Operators step onto the base of our welding positioner to reach clamps, in boots, among spatter and dust. The base is an open frame of tubes and needs a floor that doesn't let a boot slide.

From the base's centre, at the level of the tube tops: two rails run lengthwise, with flat tops from 203 to 267 mm either side. Cross tubes 80 mm wide lie at 0 and at ±1,050 mm; the outer two are flat from 1,018 mm. The column seats begin at ±1,030 mm and must stay free. Work turns overhead, so keep everything within 15 mm above the tubes.

Allow for a person of 100 kg standing anywhere. Mass matters on this machine. We build 150 a year, without money for a dedicated die.

One sheet covers the whole opening: 2,058 × 510 mm in S235. It ends 1 mm short of the column seats, laps 11 mm onto the flats of the outer cross tubes, and leaves 12 mm of flat rail beside each long edge for the stitch welds.

The largest open bay is 970 × 390 mm. In 3 mm plate, 100 kg at its middle gives roughly 2 mm of sag with the edges held and 5 mm with them free; the stitches lie in between. That is acceptable underfoot, at about 25 kg.

Bought tread plate would be cut through its pattern at the edges. I emboss the treads on the turret press with one standard-sized tool: 144 of them, 2 mm high, on a staggered 55 mm grid, alternate rows turned the other way. All are whole, and the border stays flat for welding. The upper edges are broken by 0.4 mm.

CAD program (build123d, mm):

```python
"""Deck."""

from build123d import *

EDGE_BREAK = 0.4  # ground on the cut edges of pieces that are too large for the tumbler
DECK_L, DECK_W, DECK_T = 2058, 510, 3
TREAD_L, TREAD_W, TREAD_H, TREAD_PITCH = 42, 6, 2, 55
TREAD_COLUMNS, TREAD_ROWS = 36, 8  # embossed, so no part treads run out at the edges
UP = (Align.CENTER, Align.CENTER, Align.MIN)


def row(count, pitch):
    return [(k - (count - 1) / 2) * pitch for k in range(count)]


TREADS = [(x, y, 45 if j % 2 else -45) for i, x in enumerate(row(TREAD_COLUMNS, TREAD_PITCH)) for j, y in enumerate(row(TREAD_ROWS, TREAD_PITCH)) if (i + j) % 2 == 0]


def break_rim(face):
    chamfer(face.outer_wire().edges(), EDGE_BREAK)


with BuildPart() as tread:
    with BuildSketch():
        SlotOverall(TREAD_L + 2 * TREAD_H, TREAD_W + 2 * TREAD_H)
    extrude(amount=TREAD_H, taper=45)
with BuildPart() as deck:
    Box(DECK_L, DECK_W, DECK_T, align=UP)
    break_rim(deck.faces().sort_by(Axis.Z)[-1])
    with Locations(*[Location((x, y, DECK_T), (0, 0, a)) for x, y, a in TREADS]):
        add(tread.part)
    with Locations(*[Location((x, y, 0), (0, 0, a)) for x, y, a in TREADS]):
        add(tread.part, mode=Mode.SUBTRACT)

result = deck.part
```
